Job: keep floor vibration out of a 1587 kg granite measuring table. Your part lies between a steel support and the table's flat underside.

The support's top is the datum: a flat steel disc, 99 mm across, to which your part is glued. The granite rests on top without glue. A screw under the support sets the table's height, so anything from 5 to 20 mm between steel and stone can be taken up.

Three of these carry the table. The hardest-loaded one sees 8 kN all the time, and 18 kN with a 1000 kg workpiece straight above. It must squeeze by less than 1 mm in all, because safety supports stand only 1 mm clear of the stone. Expect machine oil and coolant on the floor. Quantity: 1000 a year, including those on the safety supports.

The part must be soft enough to damp, yet give less than 1 mm under 18 kN. NBR withstands the oil and coolant. A plain disc can be blanked from sheet with a steel-rule die, with no mould.

The diameter is 98 mm, which leaves a 0.5 mm rim on the steel so that the edge is fully supported. The pressure is then 18 000 / 7543 = 2.4 MPa.

Thickness decides the stiffness, because rubber held between two faces can only bulge at its rim. At 10 mm the loaded area is 2.45 times the rim's area. For rubber of about 60 Shore A, I estimate 0.7 mm of squeeze at full load, to be tested. At 20 mm that ratio halves, and the squeeze would pass 3 mm.

So stiff a pad keeps out only fast vibration. Under the constant 8 kN it squeezes by about 0.7 × 8 / 18 = 0.31 mm, which puts the table's own frequency at 15.8 / √0.31 = 28 Hz or more. A pad keeps out only what is faster than 1.41 times that, so 40 Hz at best. Rubber is stiffer against vibration than under a constant load; if it is twice as stiff, the limit rises to 40 × √2 = 57 Hz. Floor vibration below about 60 Hz can thus still reach the granite, and near the table's own frequency it is magnified. A pad that used the whole 1 mm would only bring 28 Hz down to 24 Hz. The floor must therefore be measured before the machine is set up; if it shakes noticeably below 60 Hz, the machine needs a quieter place or an isolated foundation.

CAD program (build123d, mm):

```python
"""Damping pad."""

from build123d import *

Z = Vector(0, 0, 1)
DAMPER_D = 98
DAMPER_T = 10


def rod_of(d, start, direction, length):
    return Solid.make_cylinder(d / 2, length, Plane(Vector(start), z_dir=direction))


def pin(d, start, direction, length, mode=Mode.ADD):
    add(rod_of(d, start, direction, length), mode=mode)


with BuildPart() as pad:
    pin(DAMPER_D, (0, 0, 0), Z, DAMPER_T)

result = pad.part
```
